A thin shaft extends a micro servo's output gear downward, steadies it and turns the position sensor. Heights are from the floor of its lower bearing.

- Lower bearing: bronze cup, bore 1.4 mm from 0 to 2.0 mm. Its floor takes a 50 N downward push and has a 1.1 mm hole.
- A loose gear with a 1.4 mm bore spins on the shaft at up to 1,630 rpm, from 2.0 to 4.6 mm.
- Output gear: underside at 4.65 mm, with a 1.40 mm socket 2.7 mm deep. Over its last 1.1 mm the socket has a flat 0.55 mm from the axis. The joint must not work loose.
- Sensor: a D-shaped hole, 1.0 mm with its flat 0.25 mm off axis, from −1.3 down to −3.7 mm. It may carry no load. Both flats face the same way.
- The cup pushes sideways with up to 41 N.
- Yearly: 50,000, in grease.

Bending picks the material. The 41 N at the middle of the cup acts 3.65 mm from the output gear's face, and on a 1.38 mm shaft that is 150 N·mm / 0.258 mm³ = 580 MPa. Stainless 420, hardened, takes this with a good margin, resists wear under the loose gear and resists rust if some water gets in.

The journal is 1.38 mm, for 0.02 mm of play in cup and gear. The seat above is 1.42 mm, a 0.02 mm press in the socket, and its flat sets the angle. Below the journal the shaft steps down to 1.0 mm. That shoulder stands on the cup's floor, so pushes on the output never reach the sensor.

The tail ends at −3.3 mm, and its flat is 2.3 mm long. It slides in the sensor, fits one way only and passes on no thrust.

It is cut from wire and hardened first. One formed wheel then grinds all the diameters together, and both flats are ground in one holding so that they agree.

CAD program (CadQuery, mm):

```python
"""Spindle. Its origin is at the tail's end, 3.3 mm below the floor of the lower bearing.

DECK_TOP and the constants in _Z are heights from the underside of the servo's case; that floor is at 14.3.
"""

import cadquery as cq

DECK_TOP = 15.5
BREAK, LEAD_IN = 0.1, 0.3
FACE_1 = 0.5
FACE_2 = 0.7
FACE_3 = 1.5
WHEEL_GAP = 0.2
FOOT = 0.05
WHEEL_1_Z = DECK_TOP + WHEEL_GAP - FOOT
WHEEL_2_Z = WHEEL_1_Z + FACE_1 + WHEEL_GAP
WHEEL_3_Z = WHEEL_2_Z + FACE_2 + WHEEL_GAP
OUTPUT_Z = WHEEL_3_Z + FACE_3 + WHEEL_GAP
PRESS = 0.02
RUNNING_PLAY = 0.02
SPINDLE_BORE = 1.4
SOCKET_L = 2.7
KEY_L = 1.1
KEY_FLAT = 0.55
TAIL_D, TAIL_Z, TAIL_FLAT, TAIL_FLAT_L = 1.0, 11.0, 0.25, 2.3
CUP_FLOOR_Z = 14.3
OUTWARD = (False, True, False)


def turned(profile):
    """The solid that a half section of (radius, z) corners sweeps about z."""
    return cq.Workplane("XZ").polyline(profile).close().revolve(360, (0, 0, 0), (0, 1, 0))


def spindle_profile():
    """(radius, z) from the tail up: tail, thrust shoulder, journal, seat."""
    tail_r, journal_r, seat_r = TAIL_D / 2, (SPINDLE_BORE - RUNNING_PLAY) / 2, (SPINDLE_BORE + PRESS) / 2
    shoulder, seat, top = (z - TAIL_Z for z in (CUP_FLOOR_Z, OUTPUT_Z, OUTPUT_Z + SOCKET_L))
    return [(tail_r - 2 * BREAK, 0), (tail_r, LEAD_IN), (tail_r, shoulder), (journal_r, shoulder), (journal_r, seat), (seat_r, seat + BREAK),
            (seat_r, top - 2 * BREAK), (seat_r - FOOT, top)]


top = spindle_profile()[-1][1]
spindle = turned([(0, 0), *spindle_profile(), (0, top)])
for flat, z, length in ((TAIL_FLAT, 0, TAIL_FLAT_L), (KEY_FLAT, top - KEY_L - BREAK, KEY_L + BREAK)):
    spindle = spindle.cut(
        cq.Workplane("XY", origin=(flat, 0, z)).box(SPINDLE_BORE, 2 * SPINDLE_BORE, length, centered=OUTWARD)
    )

result = spindle
```
